The long sides of a mobile robot's base need a cover between floor and scanner slot. It keeps feet and cables away from the wheels.

- Outer face 293 mm from the base's centre plane.
- End covers leave 764 mm of length free, centred on the drive axle.
- A floor plate has its top 216.5 mm above the floor, with M4 threads 278 mm from the centre plane, at 100 and 300 mm each way from the axle.
- Status lamps 18 mm wide are stuck on top, above the plate's edge.
- Scanners look out 233 mm above the floor; the cover stays below 223 and at least 25 off the floor.
- Castors sweep a 68 mm radius about axes 206 mm from the centre plane, 301 mm either side of the axle.
- Two stays end just behind the cover, 170 mm either side of the axle and 44 mm up.

It must resist a knock from a shoe. Yearly need: 100.

A panel this long and low would flap at its free lower edge, so stiffness decides the shape more than strength does.

I bend 1.52 mm DC01 into a C, 188 mm high and 763 mm long, which leaves 0.5 mm to each end cover. The upper flange is 24 mm deep. It lies on the floor plate, takes four M4 screws and gives the lamps a flat seat.

The lower flange stiffens the bottom edge and turns the cut edge away from shoes. It reaches in to 278 mm from the centre plane. The castors sweep out to 206 + 68 = 274 mm, so 4 mm remain; a flange as deep as the upper one would be hit. Between the flanges the web rests on the two stays when kicked.

The bottom is 30 mm off the floor and the top at 218 mm. All bends are straight and run the full length, so the blank is a plain rectangle with four holes. It is brushed before bending, then painted.

CAD program (build123d, mm):

```python
"""Side skirt."""

from build123d import *

SKIN = 1.52
CLEAR = {2: 2.4, 2.5: 2.9, 3: 3.4, 4: 4.5, 5: 5.5, 6: 6.6, 8: 9, 10: 11}
BASE_W = 586
BASE_L = 836
GROUND = 30
MID_TOP = 216.5  # mid deck
SKIRT_TOP = MID_TOP + SKIN
RETURN = 36
SEAM = 0.5
LIP = 24
SIDE_SCREWS = (-300, -100, 100, 300)
RIM_IN = 15


def outline(points, plane=Plane.XY):
    """A sketch of straight sides; a third number rounds that corner."""
    with BuildSketch(plane) as sketch:
        with BuildLine():
            Polyline(*[p[:2] for p in points], close=True)
        make_face()
        for p in points:
            if len(p) == 3:
                fillet(sketch.vertices().sort_by_distance((p[0], p[1], 0))[0], p[2])
    return sketch.sketch


def folded(line, t, r, plane):
    """The section of sheet t thick along its middle line, with bends of inner radius r."""
    line, left, right = [Vector(*p) for p in line], [], []
    ways = [(b - a).normalized() for a, b in zip(line, line[1:])]
    for p, a, b in zip(line, ways[:1] + ways, ways + ways[-1:]):
        mitre, bend = Vector(-(a + b).Y, (a + b).X) * (t / 2 / (1 + a.dot(b))), a.cross(b).Z
        for side, sign in ((left, 1), (right, -1)):
            q = p + mitre * sign
            side.append((q.X, q.Y) if abs(bend) < 1e-6 else (q.X, q.Y, r if bend * sign > 0 else r + t))
    return outline(right + left[::-1], plane)


def rod(r, z0, z1, mode=Mode.ADD):
    with Locations((0, 0, (z0 + z1) / 2)):
        Cylinder(r, abs(z1 - z0), mode=mode)


def drilled(ats, d, depth, above=0):
    """Holes that run from each place down its z axis."""
    with Locations(*ats):
        rod(d / 2, above, -depth, Mode.SUBTRACT)


def on_top(points, z):
    return [Pos(x, y, z) for x, y in points]


x, z, end = BASE_W / 2 - SKIN / 2, GROUND + SKIN / 2, BASE_L / 2 - RETURN - SEAM
with BuildPart() as skirt:
    extrude(folded([(x - 14, z), (x, z), (x, SKIRT_TOP - SKIN / 2), (BASE_W / 2 - LIP, SKIRT_TOP - SKIN / 2)], SKIN, SKIN, Plane.XZ), amount=end, both=True)
    drilled(on_top([(BASE_W / 2 - RIM_IN, y) for y in SIDE_SCREWS], SKIRT_TOP), CLEAR[4], SKIN)

result = skirt.part
```
